- Guides a steel sealing band down from a moving slider onto the slide's covers, and covers the gap.
- 900 needed a year.
- Datum: the slider's end face, its centreline, the covers' top.
- Slider: 54 wide, underside at height 1, top at 9; M2.5 threads at ±22.5, height 5.
- Band: 21 wide, 0.15 thick. Its underside leaves the slider at height 3.7 and must lie on the covers 16.7 further out, with no bend tighter than 36 radius. Magnets in the covers hold it there.
- At the end of the stroke there is 22 free in front of the slider's end face.
- Moves at 300 mm/s; must not rub on the covers. Glue drips and dust may lie on the band.

The band's path is a double curve inside a small block, which a cutter can't reach easily. 900 a year is few for a mould, so the piece is sintered in PA12, which also slides well on steel.

It is 17 mm long, enough for the band to come down, and as wide as the slider. The slit follows the band's curve with 0.25 mm below it and 0.35 above. For the first 4.5 mm a ramp carries the band from below. Beyond that the underside is open, and a lip over the last 3 mm guides the band back onto the magnets.

The body runs 1 mm above the covers and ends 0.4 below the slider's top. Two M2.5 screws sit in holes 10 mm deep, with 7 mm of nylon under their heads.

CAD program (CadQuery, mm):

```python
"""Slider end. x = 0 lies on the slider's end, z = 0 on the covers. Its ramp lifts the band, and its lip lays it back on the magnets."""

import math
import cadquery as cq

SIDES = (-1, 1)
CLEAR = {2.5: 2.9, 3: 3.4, 4: 4.5, 5: 5.5, 6: 6.6, 8: 9}  # ISO 273 medium
SINK = {2.5: 5, 3: 6, 4: 7.5, 5: 9.5, 6: 11, 8: 14}  # counterbores for ISO 4762
SLIDE_H = 48
STRIP_W = 21
STRIP_T = 0.15
WAVE_H, WAVE_R, WAVE_ANGLE, WAVE_FLAT = 5.1, 36, 20, 28  # the band's wave over the slider bends it to 420 MPa, under a third of its strength
WAVE_SLOPE = (WAVE_H - 2 * WAVE_R * (1 - math.cos(math.radians(WAVE_ANGLE)))) / math.sin(math.radians(WAVE_ANGLE))
WAVE_FOOT = WAVE_FLAT + 2 * WAVE_R * math.sin(math.radians(WAVE_ANGLE)) + WAVE_SLOPE * math.cos(math.radians(WAVE_ANGLE))
SLIDER_L, SLIDER_W, SLIDER_TOP, WING_T, SLIDER_END_L = 76, 54, 57, 8, 17
GROOVE_W = STRIP_W + 1
RAMP_L = 4.5
WIPER_L = 3
WING_Z = SLIDER_TOP - WING_T
SLIDER_END_Y = 22.5


def wave(at, end, low, high):
    """The band's descent from its wave at `at` to end, as wide as the groove: what lies between low and high over its underside."""

    def crest(over, angle):
        a, r = math.radians(angle), WAVE_R + over
        return at + WAVE_FLAT + r * math.sin(a), WAVE_H - WAVE_R + r * math.cos(a)

    def foot(over, angle):
        a, r = math.radians(angle), WAVE_R - over
        return at + WAVE_FOOT - r * math.sin(a), WAVE_R - r * math.cos(a)

    return (
        cq.Workplane("XZ")
        .moveTo(*crest(low, 0))
        .threePointArc(crest(low, WAVE_ANGLE / 2), crest(low, WAVE_ANGLE))
        .lineTo(*foot(low, WAVE_ANGLE))
        .threePointArc(foot(low, WAVE_ANGLE / 2), foot(low, 0))
        .lineTo(end, low)
        .lineTo(end, high)
        .lineTo(*foot(high, 0))
        .threePointArc(foot(high, WAVE_ANGLE / 2), foot(high, WAVE_ANGLE))
        .lineTo(*crest(high, WAVE_ANGLE))
        .threePointArc(crest(high, WAVE_ANGLE / 2), crest(high, 0))
        .close()
        .extrude(GROOVE_W / 2, both=True)
    )


low, way = WING_Z - SLIDE_H, (-SLIDER_L / 2, 2 * SLIDER_L)
under = wave(*way, -WING_T, 0).intersect(
    cq.Workplane(origin=(RAMP_L, 0, 0)).box(SLIDER_L, SLIDER_W, 2 * WING_T, centered=(False, True, True))
)
wiper = cq.Workplane(origin=(SLIDER_END_L - WIPER_L, 0, 0)).box(WIPER_L, GROOVE_W, low, centered=(False, True, False))
end = (
    cq.Workplane(origin=(0, 0, low))
    .box(SLIDER_END_L, SLIDER_W, WING_T - 0.4, centered=(False, True, False))
    .edges("|Z and >X")
    .fillet(1)
    .union(wiper)
    .cut(wave(*way, -0.25, STRIP_T + 0.35))
    .cut(under)
)
end = (
    end.copyWorkplane(cq.Workplane("YZ", origin=(SLIDER_END_L, 0, 0)))
    .pushPoints([(s * SLIDER_END_Y, low + WING_T / 2) for s in SIDES])
    .cboreHole(CLEAR[2.5], SINK[2.5], SLIDER_END_L - 7)
)

result = end
```
